Technicians plug a laptop into a drone through an opening in the front wall of its electronics cover. Design what closes that opening in flight.
- The opening is 92 wide and 11 high, with 3 mm corners, in a flat wall 2 mm thick.
- Two pilot holes for 2.2 mm thread-forming screws lie 54 mm to each side of the opening's centre and 4 mm below it.
- The flat wall ends 17 mm above the centre and 59 mm to each side of it. Screw heads of the cover's feet stand in front of the wall, up to 8.8 mm below the centre.
- Splashing water from any side must stay out (IP44).
- It comes off and on again at each service. 60 are needed a year.

Splashes are the only load, so I rely on a plate with a spigot, and no loose seal can get lost. A splash test must confirm it. The plate is 116 x 16 and 2 mm thick. It overlaps the opening by 2.5 mm above and below and by 12 mm at the ends, where the screws sit. Its lower edge is 8 mm below the centre, which keeps 0.8 mm from the screw heads underneath.

The spigot is as deep as the wall, 2 mm. At its root it is 91.2 x 10.2, 0.4 mm a side smaller than the opening, so it nearly fills it. Its flanks taper by 5 degrees, so it finds its way in. At the root the taper doesn't help, and sintering holds about 0.3 mm: with only 0.1 mm a side, a spigot of 91.8 x 10.8 can come out at 92.1 x 11.1, 0.1 mm too big even for an exact opening, and the plate then stands off the wall. With 0.4 mm a side the biggest spigot is 91.5 x 10.5, and still enters an opening 0.3 mm too small, 91.7 x 10.7. The plate covers the gap, and the splash test must be made with it.

The screws pass through 2.5 mm holes. I have it sintered in PA12: a flat piece this small costs little that way.

The part in OpenSCAD (millimetres):

```openscad
/* Case hatch. Covers the service socket; its spigot fills the opening against splashes.
   The opening's centre, on the wall's outer face, is at (0, -111, 15); -y points out of the cover and z up. */

$fn = 96;

SPIGOT_PLAY = 0.8;  // in the opening, on width and height: both are sintered, each to about 0.3
CLEAR = 2.5;  // clearance hole for a 2.2 screw
WALL = 2;
CASE_L = 222;
HATCH = [116, 16];
HATCH_Z = 15;
HATCH_SCREWS = [[-54, 11], [54, 11]];
HATCH_OPENING = [92, 11];
HATCH_R = 2;
SPIGOT_R = 3;
TAPER = 5;
eps = 0.01;

// Places children on the wall's outer face, with their z axis out of the cover.
module on_wall(x, z) {
    translate([x, -CASE_L / 2, z])
        rotate([90, 0, 0])
            children();
}

module plate() {
    linear_extrude(WALL)
        offset(r = HATCH_R)
            square([HATCH[0] - 2 * HATCH_R, HATCH[1] - 2 * HATCH_R], center = true);
}

// Narrows into the opening; its wide end sinks into the plate by eps.
module spigot() {
    x = (HATCH_OPENING[0] - SPIGOT_PLAY) / 2 - SPIGOT_R;
    y = (HATCH_OPENING[1] - SPIGOT_PLAY) / 2 - SPIGOT_R;
    hull()
        for (i = [-1, 1], j = [-1, 1])
            translate([i * x, j * y, -WALL])
                cylinder(h = WALL + eps,
                         r1 = SPIGOT_R - WALL * tan(TAPER),
                         r2 = SPIGOT_R + eps * tan(TAPER));
}

difference() {
    on_wall(0, HATCH_Z) {
        plate();
        spigot();
    }
    for (p = HATCH_SCREWS)
        on_wall(p[0], p[1])
            translate([0, 0, -eps])
                cylinder(h = WALL + 2 * eps, d = CLEAR);
}
```
